- Carries the two limit switches that sense a driverless truck's bumper being pushed in.
- Datum: the skirt's front face (x forward), the truck's middle (y), the plane of the bumper rods (z).
- Skirt at x = 0; the inner face of the housing's front wall at x = 83.65. Both are steel and can be welded.
- Each switch is 10.3 thick and centred on z = 0. Its M3 screws stand at x = 71.75, y = ±82.85 and x = 49.55, y = ±93.15.
- Cams of 31 diameter slide along x at y = ±123 and must stay free.
- Two upright posts of 16 diameter for the lid stand on it at x = 45, y = ±48.
- Loads: switch levers, a few newtons; a boot on the lid, 1 kN through the posts.
- Indoors, floor dust. 150 a year.

Both switches have to keep their place to the cams, so one plate carries them and no bracket needs setting.

It fills the 83.65 mm between skirt and front wall, where it is welded at both edges. Its top lies 5.15 below the rods' plane, half a switch's thickness. At 200 wide it ends at y = ±100; the cams begin at 107.5, which leaves 7.5 mm.

The plate is S235, 6.35 thick. That gives the M3 screws about two diameters of thread, so no nuts are needed underneath. It also makes a firm foot for the lid's posts. The outline is laser-cut and the four screw holes are marked in the same set-up, so the switches' spacing comes from the program, and then the holes are drilled and tapped.

The part in CadQuery (millimetres):

```python
"""Switch shelf. Here x runs rearward, with the skirt's front face at x = -168, and z = 0 is the shelf's top, 5.15 below the plane of the rods."""

import cadquery as cq

T6 = 6.35
SIDES = (-1, 1)
SKIRT_X = -168
TRIP_X = -258
CAM_X = TRIP_X + T6 + 1
SWITCH_AT, SWITCH_HOLES = (CAM_X + 22, 88), [(-11.1, -5.15), (11.1, 5.15)]  # V3 microswitch

switch_screws = [(SWITCH_AT[0] + u, s * (SWITCH_AT[1] + v)) for s in SIDES for u, v in SWITCH_HOLES]

shelf = (
    cq.Workplane("XY")
    .moveTo((TRIP_X + T6 + SKIRT_X) / 2, 0)
    .rect(SKIRT_X - TRIP_X - T6, 2 * (SWITCH_AT[1] + 12))
    .extrude(-T6)
    .pushPoints(switch_screws)
    .hole(3)
)

result = shelf
```
